This ring surrounds a rubber O-ring between two vacuum flanges. It lines the flanges up, stops gas blowing the rubber outward, and must stay on the rubber when the joint is open.

Sizes are from the joint's axis and mid-plane. Flange rims: 55 mm diameter, faces at ±1.95 mm when closed, offset from each other by 0.75 mm at most. O-ring: 52 mm outside when slipped in, then spread to 53.25 mm, with a 4.93 mm cord on the mid-plane. Inside it is a metal ring of 44 mm, whose seat adds 0.5 mm² of section for rubber. The closed joint must hold the whole cord. Clamp groove: root 59 mm, 9.8 mm wide at the rims, narrowing 15° a side outwards.

Loads: 5.2 bar through the rubber, plus up to 340 N ring tension from a thick clamped cord. It is washed in hot alkaline baths. We need 5,000 a year.

A T section does all three jobs. The band is 57.5 mm by 8 mm, inside the clamp groove, and its two skirts are bored to 55.4 mm. That gives 0.2 mm of play a side, so the flanges are offset by 0.4 mm at most, or 0.6 mm if the bore comes out at its upper limit of 55.6 mm.

The rib is 3.8 mm wide, to stay clear of the closing faces. A plain 52 mm bore would leave about 16 mm² for 19 mm² of cord. I therefore keep 52 mm only at two lips of 0.3 mm radius, which catch the spread O-ring by 0.6 mm a side, and hollow a 1.3 mm radius cradle between them for the bulge.

Gas adds 56 N of ring tension to the cord's 340 N. Over 11.3 mm² that is 35 MPa, low for 304 stainless, which also stands the alkaline bath. It is turned from tube, with the second skirt bored in soft jaws because the wall is only 1.05 mm.

The part in OpenSCAD (millimetres):

```openscad
// Outer ring. A T section: the rib grips the O-ring and backs it against pressure, the skirts take the flanges.

$fn = 96;

FLANGE_D = 55;
FLANGE_GAP = 3.9;  // the flanges stop on the inner ring, and squeeze the stretched cord 21 % along the axis
EDGE_BREAK = 0.2;
BAND_D = 57.5;
BAND_W = 8;
SKIRT_D = FLANGE_D + 0.4;  // centres on the KF40 flange rim
SKIRT_CORNER_R = 0.2;  // clears the flange's edge
RIB_D = 52;  // the lips stand 0.6 a side inside the stretched O-ring, and press 0.1 into its cord
RIB_W = FLANGE_GAP - 0.1;
LIP_R = 0.3;  // the full round on each of the rib's two lips
CRADLE_R = RIB_W / 2 - 2 * LIP_R;  // half-round between the lips, takes the clamped cord's bulge

// Points along an arc, without its first point
function arc(centre, r, start, sweep) =
    let (n = ceil($fn * abs(sweep) / 360))
    [for (i = [1:n]) let (a = start + sweep * i / n) centre + r * [cos(a), sin(a)]];

module half_section() {
    lip_x = RIB_D / 2 + LIP_R;
    polygon(concat(
        [
            [BAND_D / 2, 0],
            [BAND_D / 2, BAND_W / 2 - EDGE_BREAK],
            [BAND_D / 2 - EDGE_BREAK, BAND_W / 2],
            [SKIRT_D / 2 + EDGE_BREAK, BAND_W / 2],
            [SKIRT_D / 2, BAND_W / 2 - EDGE_BREAK],
            [SKIRT_D / 2, RIB_W / 2 + SKIRT_CORNER_R],
        ],
        arc([SKIRT_D / 2 - SKIRT_CORNER_R, RIB_W / 2 + SKIRT_CORNER_R], SKIRT_CORNER_R, 0, -90),
        [[lip_x, RIB_W / 2]],
        arc([lip_x, RIB_W / 2 - LIP_R], LIP_R, 90, 180),  // lip
        arc([lip_x, 0], CRADLE_R, 90, -90)  // cradle
    ));
}

module section() {
    half_section();
    mirror([0, 1]) half_section();
}

rotate_extrude($fn = 240) section();
```
